Beside each hinge of a folding boom, a torsion spring sits on the hinge pin's free end and needs something to keep it from walking off. The pin is a 3 mm m6 dowel that stands 17 mm out of the hinge; the spring begins 0.3 mm from the hinge, is 12.8 mm long, and measures 4.4 mm inside and 6 mm outside. At one of the hinges a cable loops round about 4 mm beyond the pin's end. The spring doesn't push along the pin, so handling is the only load. Six a year.

Of the pin's 17 mm the spring leaves 3.9 mm free. A ring 3 mm long, flush with the pin's end, therefore gives the coil 0.9 mm of play to grow and turn in, and adds nothing on the cable's side.

Its outside is 6 mm, the same as the spring's. That covers the 4.4 mm coil opening fully and leaves no edge beyond the coil to snag a lead. I turn it from brass bar and ream the bore to 2.98 mm, so that it presses onto the unhardened steel dowel and stays by its grip alone. A set screw would hardly fit in a wall of 1.5 mm. All edges are chamfered 0.3 mm, which also gives the bore a lead-in for the pin.

CAD program (FreeCAD, mm):

```python
"""Spring collar."""

import FreeCAD as App
import Part
from FreeCAD import Vector

HINGE_PIN = 3
SPRING_COLLAR = (6, 3)
PRESS = -0.02
edge = 0.3

outer = Part.makeCylinder(SPRING_COLLAR[0] / 2, SPRING_COLLAR[1])
bore = Part.makeCylinder((HINGE_PIN + PRESS) / 2, SPRING_COLLAR[1] + 2, Vector(0, 0, -1))
piece = outer.cut(bore)

# both rims of the outside and of the bore
rims = [e for e in piece.Edges if isinstance(e.Curve, Part.Circle)]
piece = piece.makeChamfer(edge, rims)

result = piece
Part.show(result)
```
